This shell joins a prosthetic elbow to the cup on the wearer's limb and houses the battery; we need 20 a year. Heights are from the elbow axis, angles from the front toward the body, round a line 6 mm ahead of the collar's centre. Its foot is bonded round a collar, 70 mm across from 21 to 33 mm and tapering to 67.2 mm at 38 mm. The collar's M3 friction screw faces outward at 23.4 mm, 25° round the collar's own centre. The cup offers four 16 mm posts with M4 threads: at 54° and 130° at 204 mm, and at 75° and 120° at 138 mm, ending 46 to 49 mm out from that line. The upper two screws also hold the steel anchors of the wearer's chest harness, which carries what suction does not. A battery tray takes two M3 screws at 72 mm, 33 mm behind and 40 mm ahead of centre, 8 mm to the outer side. Switch (10 mm), charge socket (8 mm) and valve (15 mm) sit at 32°/112 mm, 55°/92 mm and 42°/146 mm. A removable panel closes the outer side and shoulder. It bears 45 N m, sweat and knocks.

The shape is personal and only 20 are made, so a mould for each is out. I sinter it in PA12 and lacquer it.

The general wall is 3 mm. The critical place is the neck, at the collar's end, where the section is a ring of about 71 mm mean diameter and just over 3 mm thick. 45 N m gives about 3.5 MPa there, and the wall is thickened inward above it.

The two rows of cup screws stand 66 mm apart, so the same moment puts about 680 N on each row. I double the wall to 6 mm round them, inward, so the outside stays smooth but for two 11 mm pads, which stand 1.5 mm proud under the harness anchors.

The panel's opening has an inset lip 12 mm wide, with four bosses for M4 inserts, so the panel lies flush with a 0.6 mm seam. Switch, charge socket and valve sit in round recesses, out of the way of knocks. Two ledges inside carry the tray. A small slot in the foot lets a key reach the friction screw in the collar.

The model, in CadQuery:

```python
"""Outer socket."""

import math
import cadquery as cq

SOCKET_TWIST = 30
SOCKET_ROWS = [(30, -36, 36, -36, 36), (43, -36, 38, -36, 36), (59, -40, 46, -39, 39), (82, -45, 58, -44, 44), (108, -50, 66, -49, 49),
               (139, -55, 71, -53, 53), (170, -58, 73, -54, 54), (196, -56, 71, -54, 54), (222, -51, 59, -52, 52), (248, -41, 57, -50, 50),
               (268, -34, 68, -49, 49), (282, -30, 73, -48, 48), (305, -28, 74, -46, 50), (331, -26, 74, -36, 58)]
SOCKET_WALL, PANEL_WALL, SEAM = 3, 2.5, 0.6
BAND_R, BAND_TOP = 38, 43
NECK_BORE, NECK_TOP = 31.5, 45  # the wall is thickened inward above the collar
TONGUE = [(-74, 208), (-62, 182), (-44, 150), (-27, 135), (-10, 126), (11, 124), (29, 133), (41, 152), (48, 178), (53, 207), (61, 236)]
PANEL_BACK, CAP_FROM, LIP, LIP_TOP = -3, 223, 12, 205
PANEL_SCREWS = [(-35, 150), (23, 136), (41, 190), (-56, 184)]
SOCKET_MIDDLE, LINER_SCREWS = (6, 0), [(54, 204), (130, 204), (75, 138), (120, 138)]  # angle from the front, height; the first two hold the harness anchors
DOUBLER_WALL, DOUBLER_Z, DOUBLER_FROM = 6, (124, 215), 28  # the inner side's wall is doubled round those screws
LINER_SEAT = 7.5
LINER_POST_R = 8
ANCHOR_PAD = 1.5
TRAY_SCREWS = [(-33, -8), (40, -8)]
TRAY_SEAT = 72
PORTS = {"switch": (32, 112, 10), "jack": (55, 92, 8), "valve": (42, 146, 15)}  # angle from the front, height, bush
PORT_SINK = 3.4
COLLAR_R = 35
COLLAR_Z = (21, 38)
COLLAR_BORE = 32.5
COLLAR_TIP_R = 33.6
COLLAR_TAPER_Z = 33
FRICTION_SCREW_ANGLE, FRICTION_SCREW_Z, RING_GLUE = 55, 23.4, 0.2


def block(x0, x1, y0, y1, z0, z1):
    return cq.Workplane("XY", origin=(x0, y0, z0)).box(x1 - x0, y1 - y0, z1 - z0, centered=False)


def spin(*profile):
    """A profile of (radius, z) revolved about Z."""
    return cq.Workplane("XZ").polyline(profile).close().revolve(360, (0, 0, 0), (0, 1, 0))


def cross_section(z, x0, x1, y0, y1, mid):
    """The outline at height z: two half ellipses that meet at y = mid."""
    x, half, edges = (x0 + x1) / 2, (x1 - x0) / 2, []
    for high in (y1 - mid, y0 - mid):
        turns = [k * math.pi / 200 for k in range(201)]
        fine = [cq.Vector(x + half * math.cos(t), mid + high * math.sin(t), z) for t in turns]
        run = [0]
        for a, b in zip(fine, fine[1:]):
            run.append(run[-1] + (b - a).Length)
        points = [fine[0]]
        for k in range(1, 12):
            s = run[-1] * k / 12
            i = sum(r <= s for r in run) - 1
            points.append(fine[i] + (fine[i + 1] - fine[i]) * ((s - run[i]) / (run[i + 1] - run[i])))
        points.append(fine[-1])
        ways = [cq.Vector(0, sign * high, 0).normalized() * (run[-1] / 12) for sign in (1, -1)]
        edges.append(cq.Edge.makeSpline(points, ways, parameters=list(range(13)), scale=False))
    return cq.Wire.assembleEdges(edges)


def evened(rows, count):
    """Rows at even steps, on curves that pass through the given ones and never overshoot them."""
    steps = [math.hypot(b[0] - a[0], max(abs(v - u) for u, v in zip(a[1:5], b[1:5]))) for a, b in zip(rows, rows[1:])]
    rates = [[(v - u) / h for u, v in zip(a, b)] for a, b, h in zip(rows, rows[1:], steps)]
    slopes = [rates[0], *([2 * p * q / (p + q) if p * q > 0 else 0 for p, q in zip(a, b)] for a, b in zip(rates, rates[1:])), rates[-1]]
    out = []
    for i in range(count):
        s, k = i * sum(steps) / (count - 1), 0
        while k < len(steps) - 1 and s > steps[k]:
            s, k = s - steps[k], k + 1
        t, h = s / steps[k], steps[k]
        out.append([(1 + 2 * t) * (1 - t) ** 2 * a + t * (1 - t) ** 2 * h * p + t * t * (3 - 2 * t) * b + t * t * (t - 1) * h * q
                    for a, b, p, q in zip(rows[k], rows[k + 1], slopes[k], slopes[k + 1])])
    return out


def socket_skin(wall=0.0):
    """A smooth solid up through the socket's rows. With wall: the room inside, which runs past the open ends."""
    rows = [(*r, (r[3] + r[4]) / 2) for r in SOCKET_ROWS]
    if wall:
        near = [(rows[max(k - 1, 0)], rows[min(k + 1, len(rows) - 1)]) for k in range(len(rows))]
        rows = [(r[0], *(r[i] + wall * math.hypot(1, (b[i] - a[i]) / (b[0] - a[0])) * (1 if i % 2 else -1) for i in range(1, 5)), r[5])
                for r, (a, b) in zip(rows, near)]
        rows[0] = (rows[0][0] - 1, *rows[0][1:])
        rows[-1] = (rows[-1][0] + 1, *rows[-1][1:])
    return cq.Workplane(obj=cq.Solid.makeLoft([cross_section(*r) for r in evened(rows, 28)]))


def seat(skin, start, direction, sink=0):
    """The place where a line from start first meets a skin, with Z pointing outward."""
    solid = skin.val()
    inside = cq.Edge.makeLine(start, start + direction * 99).intersect(solid)
    point = min((v.Center() for v in inside.Vertices()), key=lambda p: (p - start).Length)
    normal = solid.facesIntersectedByLine(start, direction)[0].normalAt(point)
    if normal.dot(direction) > 0:
        normal = normal * -1
    return cq.Plane(point - normal * sink, normal=normal)


def round_socket(skin, angle, height, sink=0):
    out = cq.Vector(math.cos(math.radians(angle)), math.sin(math.radians(angle)), 0)
    return seat(skin, cq.Vector(*SOCKET_MIDDLE, height) + out * 99, out * -1, sink)


def along(place, d, low, high):
    """A round boss or hole on a place's Z axis."""
    return cq.Workplane(place).workplane(offset=low).circle(d / 2).extrude(high - low)


LINER_FACES = (ANCHOR_PAD, ANCHOR_PAD, -0.4, -0.4)


def tongue(grow, low, high):
    """All that lies above the panel's lower edge, moved outward by grow, from y = low to high."""
    line = cq.Edge.makeSpline([cq.Vector(x, z, 0) for x, z in TONGUE])
    points = []
    for k in range(13):
        p, t = line.positionAt(k / 12), line.tangentAt(k / 12)
        points.append((p.x + t.y * grow, p.y - t.x * grow))
    return (
        cq.Workplane("XZ", origin=(0, high, 0))
        .spline(points)
        .lineTo(110, points[-1][1])
        .lineTo(110, 350)
        .lineTo(-90, 350)
        .lineTo(-90, points[0][1])
        .close()
        .extrude(high - low)
    )


def panel_zone(grow):
    return tongue(grow, -80, PANEL_BACK + grow).union(block(-95, 115, -85, 85, CAP_FROM - grow, 355))


low, high = COLLAR_Z
skin, core = socket_skin(), socket_skin(1.5)

part = skin.cut(socket_skin(SOCKET_WALL)).cut(panel_zone(SEAM / 2))

# The lip under the panel's edge, with its insert bosses
band = tongue(LIP - 4, -80, -5).cut(tongue(-LIP, -81, 0)).cut(block(-99, 120, -99, 99, LIP_TOP, 360))
part = part.union(socket_skin(PANEL_WALL + 0.25).cut(socket_skin(2 * PANEL_WALL + 0.25)).intersect(band))

neck = (
    spin((NECK_BORE, high - 2), (NECK_BORE + 25, high - 2), (NECK_BORE + 25, NECK_TOP + 25), (NECK_BORE, NECK_TOP))
    .edges(cq.selectors.NearestToPointSelector((0, 0, NECK_TOP)))
    .fillet(8)
)
part = part.union(neck.intersect(core))

doubler = block(-90, 110, DOUBLER_FROM, 80, *DOUBLER_Z).edges("|X").fillet(8)
part = part.union(core.cut(socket_skin(DOUBLER_WALL)).intersect(doubler))

collar_band = (
    spin((COLLAR_BORE, low), (BAND_R, low), (BAND_R, BAND_TOP - 8), (BAND_R - 3, BAND_TOP + 1), (COLLAR_BORE, BAND_TOP + 1))
    .edges("<Z").edges(cq.selectors.RadiusNthSelector(-1)).fillet(1)
    .edges(cq.selectors.NearestToPointSelector((0, 0, BAND_TOP - 8))).fillet(12)
)
collar_room = (
    spin((0, 0), (COLLAR_R + RING_GLUE, 0), (COLLAR_R + RING_GLUE, COLLAR_TAPER_Z), (COLLAR_TIP_R + RING_GLUE, high), (0, high))
    .faces(">Z").edges("%CIRCLE").fillet(1)
)
part = part.union(collar_band).cut(collar_room)

# reaches the friction screw
slot = block(30, 40, -1.7, 1.7, 0, FRICTION_SCREW_Z + 1.7).edges("|X").fillet(1.6)
part = part.cut(slot.rotate((0, 0, 0), (0, 0, 1), FRICTION_SCREW_ANGLE - SOCKET_TWIST))

for x, z in PANEL_SCREWS:
    place = seat(skin, cq.Vector(x, -99, z), cq.Vector(0, 1, 0))
    part = part.union(along(place, 11, -10, -4.2))
    part = part.cut(along(place, 9.4, -3.2, 0))
    part = part.cut(along(place, 5, -11, 0))

for (angle, z), face in zip(LINER_SCREWS, LINER_FACES):
    place = round_socket(skin, angle, z)
    part = part.union(along(place, 11, -4, face if face > 0 else -1.5))
    part = part.union(along(place, 2 * LINER_POST_R, -LINER_SEAT, -SOCKET_WALL))
    part = part.cut(along(place, 8.4, face, 2))
    part = part.cut(along(place, 4.5, -LINER_SEAT - 1, 2))

for angle, z, bush in PORTS.values():
    place = round_socket(skin, angle, z, PORT_SINK)
    part = part.union(along(place, 21, -3.8, PORT_SINK - 2))
    part = part.cut(along(place, 16, 0, PORT_SINK + 2))
    part = part.cut(along(place, bush + 0.3, -6, 1))

for x, y in TRAY_SCREWS:
    x0, x1 = sorted((x - math.copysign(5, x), x + math.copysign(20, x)))
    ledge = block(x0, x1, y - 5, y + 5, TRAY_SEAT - 10, TRAY_SEAT).edges("|Z").fillet(3)
    part = part.union(ledge.intersect(core))
    part = part.cut(cq.Workplane("XY", origin=(x, y, TRAY_SEAT)).circle(2).extrude(-6))

result = part
```
